We need 100,000 lids a year for the small hinge block of clip-on 3D glasses, used indoors; sizes are in mm from the hinge axis, with x sideways, y to the rear and z up. The frame below is PA6-GF30, with a flat top at z -0.75 reaching x ±5 and y -2.2, cut right through between x ±3 behind y 2.55, and two blocks that rise to z 1.5 between x ±3 and ±4.45, y -1.65 and 2.95. Up to z 0.8 the blocks are moulded larger, to x ±4.7, y -1.9 and 3.2, as stock that melts in the weld; they are slotted for the wire, and cut away behind y 2 within x ±3.85 for the spring legs. A 1.5 wire lies on the axis and must not lift, a spring strip 5.8 wide with its back at y 2.9 must not slide out rearward, and two 0.6 spring legs enter from behind at x ±3.45, z -0.5. A thumb lever lands on top with up to 45 N, between x ±2 and ±4.7, its flat underside passing through y 2, z 2.9 and falling 7° to the rear.

The lid has to join a glass-filled nylon 6 frame for good, so it is moulded in unfilled PA6, the same base resin, and ultrasonically welded. Its inside fits the frame's two blocks, which locate it and form the shear joint; its rim lands on the flat top and ends the weld.

Walls are 0.7 mm, and the outside is 10.4 x 6.1 mm with 0.6° of draft. Everything opens downward, so a plain two-part mould makes it. Side notches with a 0.85 mm crown leave 0.1 mm over the wire and keep it down. Two 1.1 mm slots pass the spring legs.

A key 5 mm wide hangs from the rear wall to z -2.2, 0.1 mm behind the strip, and shuts it in. The top is bevelled by 7° behind y 2, so the lever lands on a face and not on an edge; this thins the roof to 0.6 mm near the rear wall.

The part in FreeCAD (millimetres):

```python
"""Cover."""

import math

import FreeCAD as App
import Part
from FreeCAD import Vector

PLAY = 0.2  # on the wire's diameter
DRAFT = 0.6
BAR_D = 1.5
EDGE_R = 0.4
BASE_TOP, BASE_BOTTOM = -BAR_D / 2, -2.7  # the frame's flat top, on which the wire lies, and its underside
COVER_HALF, COVER_FRONT, COVER_BACK, COVER_TOP, COVER_R = 5.2, -2.4, 3.7, 2.9, 0.2
COVER_WALL, KEY_W, KEY_BOTTOM = 0.7, 5, -2.2
LANDING_Y = 2  # behind this its top is bevelled, and the open lever lands flat on it
TAIL_SLOT_W, TAIL_SLOT_TOP = 1.1, 0.5  # for the spring legs
OPENING = 24  # degrees that the lever turns until it lands
TAB_SLOPE = 31
COIL_X = 3.45
BASE_MIDDLE = (BASE_TOP + BASE_BOTTOM) / 2
COVER_MIDDLE = (COVER_FRONT + COVER_BACK) / 2
COVER_DEPTH = COVER_BACK - COVER_FRONT


def rounded_outline(inset, radius, z):
    # the cover's rectangle, moved inwards by inset, with round corners
    x = COVER_HALF - inset - radius
    y = COVER_DEPTH / 2 - inset - radius
    arcs = [
        Part.makeCircle(radius, Vector(cx, COVER_MIDDLE + cy, z), Vector(0, 0, 1), start, start + 90)
        for cx, cy, start in [(x, y, 0), (-x, y, 90), (-x, -y, 180), (x, -y, 270)]
    ]
    edges = []
    for arc, following in zip(arcs, arcs[1:] + arcs[:1]):
        edges += [arc, Part.makeLine(arc.valueAt(arc.LastParameter), following.valueAt(following.FirstParameter))]
    return Part.Wire(edges)


def round_top(body):
    top = max(body.Faces, key=lambda face: face.CenterOfMass.z)
    return body.makeFillet(COVER_R, top.Edges)


def cover_room():
    # room for the frame's blocks and the spring strip, notches that keep the wire down, and slots for the spring legs
    room = Part.Face(rounded_outline(COVER_WALL, EDGE_R, BASE_TOP)).extrude(
        Vector(0, 0, COVER_TOP - COVER_WALL - BASE_TOP)
    )
    room = round_top(room)

    notch_r = (BAR_D + PLAY) / 2
    arch = Part.Arc(
        Vector(-COVER_HALF, notch_r, 0), Vector(-COVER_HALF, 0, notch_r), Vector(-COVER_HALF, -notch_r, 0)
    ).toShape()
    sides = Part.makePolygon([
        Vector(-COVER_HALF, -notch_r, 0),
        Vector(-COVER_HALF, -notch_r, -BAR_D),
        Vector(-COVER_HALF, notch_r, -BAR_D),
        Vector(-COVER_HALF, notch_r, 0),
    ])
    notches = Part.Face(Part.Wire([arch] + sides.Edges)).extrude(Vector(2 * COVER_HALF, 0, 0))

    tail_slots = []
    for x in (-COIL_X, COIL_X):
        slot = Part.makeBox(
            TAIL_SLOT_W, COVER_BACK, TAIL_SLOT_TOP - BASE_MIDDLE, Vector(x - TAIL_SLOT_W / 2, 0, BASE_MIDDLE)
        )
        long_edges = [edge for edge in slot.Edges if abs(edge.tangentAt(edge.FirstParameter).y) > 0.9]
        tail_slots.append(slot.makeFillet(EDGE_R, long_edges))
    return room.multiFuse([notches] + tail_slots)


draft_inset = (COVER_TOP - BASE_TOP) * math.tan(math.radians(DRAFT))
cover = Part.makeLoft(
    [rounded_outline(0, EDGE_R, BASE_TOP), rounded_outline(draft_inset, EDGE_R - draft_inset, COVER_TOP)],
    True,
    True,
)
cover = round_top(cover)

# bevel behind the landing line
bevel_end = COVER_BACK + 1
bevel_drop = (bevel_end - LANDING_Y) * math.tan(math.radians(TAB_SLOPE - OPENING))
bevel = Part.Face(Part.makePolygon([
    Vector(-COVER_HALF, LANDING_Y, COVER_TOP),
    Vector(-COVER_HALF, bevel_end, COVER_TOP - bevel_drop),
    Vector(-COVER_HALF, bevel_end, COVER_TOP + 1),
    Vector(-COVER_HALF, LANDING_Y, COVER_TOP),
])).extrude(Vector(2 * COVER_HALF, 0, 0))

# key that shuts the spring strip in
key = Part.makeBox(
    KEY_W, COVER_WALL, BASE_TOP - KEY_BOTTOM, Vector(-KEY_W / 2, COVER_BACK - COVER_WALL, KEY_BOTTOM)
)

result = cover.cut(bevel).cut(cover_room()).fuse(key).removeSplitter()
Part.show(result)
```
